Inside an underwater claw, one piston opens and closes the jaw. This is its moving part. Distances in mm from the floor of the cylinder.

- Cylinder: 32 mm bore up to 75.5, then wider, to let the piston's seal in; the seal must stay short of that. The gland's inner end lies at 78 and its outer end at 116, with a guide for a 14 mm rod.
- Crosshead: tapped M10, 14.5 deep, seated on the rod's shoulder. That shoulder travels from 131 (jaw shut) to 151 (open).
- Return spring behind the piston: 30 outside, 23 inside, working between 42 and 62 long.
- Seals: one 3.2 mm piston seal and one 5.6 mm guide ring.
- Forces: 6.8 kN pulling, 8.4 kN pushing.
- Both ends of travel need a solid stop.
- The crosshead is fitted after the gland.
- Oil inside, seawater at the rod's end. A zinc anode sits on the claw's anodised aluminium palm, which is screwed to the cylinder.
- 2 a year.

Rod and piston are turned from one bar, so no joint can loosen inside the cylinder. Stainless 420 takes a polish that is kind to the rod seal, and it is strong where the section is least: at the 7.75 mm thread relief 6.8 kN gives 6,800 / 47 = 144 MPa. Left to itself, 420 pits in seawater, and a pitted rod cuts its seal. The palm's zinc anode guards it only while metal joins the two, by way of the spring and the cylinder. Anodising or threadlocker can break that path, so a meter must show contact between rod and anode before the claw first goes into the sea. Zinc also drives hydrogen into the steel, which can crack 420 that is too hard, so the bar must be tempered to 350 HV or less.

The piston is 16 mm long, just enough for guide ring and seal with lands between. At 31.7 mm it stays clear of the bore and runs on its ring.

Behind it a 20 mm stub, 42 mm long, fits inside the spring and keeps it straight. The same stub meets the cylinder's floor when the jaw is shut, before the spring is crushed. The other way, the piston's face meets the guide bush in the gland. From that face to the shoulder is 73 mm.

Two flats, 11 mm across, let a spanner hold the rod while the crosshead is screwed on. They start 2 mm behind the shoulder. The gland's seal and wiper must slide over them once, when the gland is fitted. Unstretched, the seal's lips are 13.4 mm wide and the wiper's 13.6 mm, so on the full 14 mm the edges of flats and shoulder would stand up to 0.3 mm into them and could nick both. The rod's last 11 mm are therefore a neck of 13 mm, which the lips pass with 0.2 mm to spare all round, before a polished slope of 18° spreads them onto the full rod. The neck's own edges are deburred, in case the gland tips. At work the slope stays at least 2.3 mm outside the gland, clear of its wiper. The neck leaves the crosshead a seat of 42 mm², on which 8.4 kN give 200 MPa, and 420 bears that easily.

CAD program (OpenSCAD, mm):

```openscad
/*
Jaw rod. Its long stub guides the spring and stops the jaw; a spanner holds its flats while the crosshead is screwed on.

z = 0 is the rod's shoulder, and z runs out toward the crosshead; with the jaw shut, the cylinder's floor is at z = -131.
*/

$fn = 96;

SIDES = [-1, 1];  // of the rod, one for each flat
COARSE = 1.5;  // ISO 261 pitch of the M10 thread
RAM_BORE = 32;
RAM_ROD = 14;
RAM_PLAY = 0.15;
GUIDE_T = 1.55;
GUIDE_W = 5.6;
RING_SEAL = [3.75, 3.2];
// from the piston's back
PISTON_L = 16;
PISTON_GUIDE_Z = 4.5;
PISTON_SEAL_Z = 11;
ROD_FLATS = 11;
ROD_FLAT_ZS = [-10, -2];
// keeps flats and shoulder inside the lips of the gland's seal and wiper; its slope is polished, its edges deburred
NECK_D = 13;
NECK_L = 11;
NECK_RUN = 1.5;
JAW_STUB = 42;
JAW_ROD_L = 73;

// Corners of a groove at z in a shaft (going up).
function seal_groove(surface, floor_r, z, width) = [
    [surface, z - width / 2], [floor_r, z - width / 2],
    [floor_r, z + width / 2], [surface, z + width / 2]
];

// Arc that rounds the corner between a shaft of radius r and a slope above it, which leans in by angle.
function rounded_shoulder(r, z, radius, angle, steps = 8) = [
    for (i = [0 : steps])
        let (a = angle * i / steps)
        [r - radius + radius * cos(a), z - radius * tan(angle / 2) + radius * sin(a)]
];

module piston_rod(length, thread, depth, stub) {
    r = RAM_ROD / 2 - 0.01;
    bore = RAM_BORE / 2;
    piston = RAM_BORE / 2 - RAM_PLAY;
    core = thread / 2 - 0.75 * COARSE;
    back = -length - PISTON_L;
    neck = NECK_D / 2;

    // Half the section, as [radius, z].
    rotate_extrude()
        polygon([
            [0, back - stub],
            [10 - 1, back - stub], [10, back - stub + 1],
            [10, back],
            [piston - 0.5, back], [piston, back + 0.5],
            each seal_groove(piston, bore - GUIDE_T, back + PISTON_GUIDE_Z, GUIDE_W),
            each seal_groove(piston, bore - RING_SEAL[0], back + PISTON_SEAL_Z, RING_SEAL[1]),
            [piston, -length - 0.8], [piston - 0.8, -length],
            [r, -length],
            each rounded_shoulder(r, -NECK_L - NECK_RUN, 1, atan2(r - neck, NECK_RUN)),
            [neck, -NECK_L],
            [neck, -0.3], [neck - 0.3, 0],
            [core, 0],
            [core, 3],
            [thread / 2, 3],
            [thread / 2, depth - 1], [thread / 2 - 1, depth],
            [0, depth]
        ]);
}

difference() {
    piston_rod(JAW_ROD_L, 10, 12, JAW_STUB);
    for (side = SIDES)
        translate([0, side * (ROD_FLATS / 2 + 2), (ROD_FLAT_ZS[0] + ROD_FLAT_ZS[1]) / 2])
            cube([RAM_ROD, 4, ROD_FLAT_ZS[1] - ROD_FLAT_ZS[0]], center = true);
}
```
